One tray carries the robot's power electronics, about 16 kg, so they can be wired on the bench. Datum: its middle, (x, y) in mm.

It rests on two rails at y ±440, with M10 threads at (±135, ±440). Room: x −235 to 330, y ±580.

Units, each with centre, then screw pitch in x by y:
- M6: drives (95, ±311) 216x156
- M5: contactor (60, −31) 0x68; fuse (45, 70) 0x66; precharge (−20, 65) 0x76; negative bar (−150, 80) 0x140; main fuse (−105, −72) 136x0; drive fuses (−55, ±180) 96x0; charge relay (−150, −280) 0x106; converter (−140, 318) 80x186; receiver (−130, −400) 76x0
- Circuit board (140, 116): six M3 standoffs, 100x90 and 0x180

Screws reach 6 mm in. Shocks of 3 g, dry. Thirty a year.

The units need threads, and the screws reach 6 mm in. A 6.35 mm plate takes them without nuts underneath, which nobody could reach once the tray is in.

Aluminium 5052 keeps it to about 7 kg at 446 x 960 mm. Between the rails it carries 23 kg; at 3 g that is 0.7 kN × 880/8 = 77 N m, or 26 MPa, so it needs no ribs or folds.

The outline, with 10 mm corners, and four 11 mm holes for the rails' screws are laser-cut. The M5 and M6 holes are drilled and tapped afterwards. Six 4.2 mm holes take clinched standoffs, which hold the board clear of the plate.

The model, in FreeCAD:

```python
"""Tray."""

import FreeCAD as App
import Part
from FreeCAD import Vector

PLATE_T = 6.35
BED_Y = 440
BED_HOLE = 11
TRAY = (446, 960)
TRAY_BOLTS = (-135, 135)
BOARD = (110, 190, 1.6)
BOARD_AT = (140, 116)
BOARD_SCREWS = (100, 90)
UNITS = {
    "Servo drive": ([(95, -311), (95, 311)], (216, 156), 6, 10),
    "Contactor": ([(60, -31)], (0, 68), 5, 6),
    "Branch fuse": ([(45, 70)], (0, 66), 5, 6),
    "Precharge unit": ([(-20, 65)], (0, 76), 5, 6),
    "Negative bar": ([(-150, 80)], (0, 140), 5, 6),
    "Fuse holder": ([(-105, -72)], (136, 0), 5, 6),
    "Drive fuse": ([(-55, -180), (-55, 180)], (96, 0), 5, 6),
    "Charge relay": ([(-150, -280)], (0, 106), 5, 6),
    "Converter": ([(-140, 318)], (80, 186), 5, 6),
    "Receiver": ([(-130, -400)], (76, 0), 5, 6),
}


def corners(length, width):
    return sorted({(i * length / 2 + 0.0, j * width / 2 + 0.0) for i in (-1, 1) for j in (-1, 1)})


def about(centre, points):
    return [(centre[0] + x, centre[1] + y) for x, y in points]


BOARD_HOLES = corners(*BOARD_SCREWS) + corners(0, BOARD[1] - 10)
POST_HOLE = 4.2  # for M3 clinch standoffs
TRAY_HOLES = corners(TRAY_BOLTS[1] - TRAY_BOLTS[0], 2 * BED_Y)
TRAY_THREADS = [(*p, thread) for spots, pitch, thread, _ in UNITS.values() for spot in spots for p in about(spot, corners(*pitch))]


def drill(x, y, diameter):
    return Part.makeCylinder(diameter / 2, PLATE_T + 2, Vector(x, y, -1))


def make_tray():
    tray = Part.makeBox(*TRAY, PLATE_T, Vector(-TRAY[0] / 2, -TRAY[1] / 2, 0))
    tray = tray.makeFillet(10, [e for e in tray.Edges if abs(e.Length - PLATE_T) < 1e-6])
    holes = [drill(x, y, BED_HOLE) for x, y in TRAY_HOLES]
    holes += [drill(x, y, thread) for x, y, thread in TRAY_THREADS]
    holes += [drill(x, y, POST_HOLE) for x, y in about(BOARD_AT, BOARD_HOLES)]
    return tray.cut(holes)


result = make_tray()
Part.show(result)
```
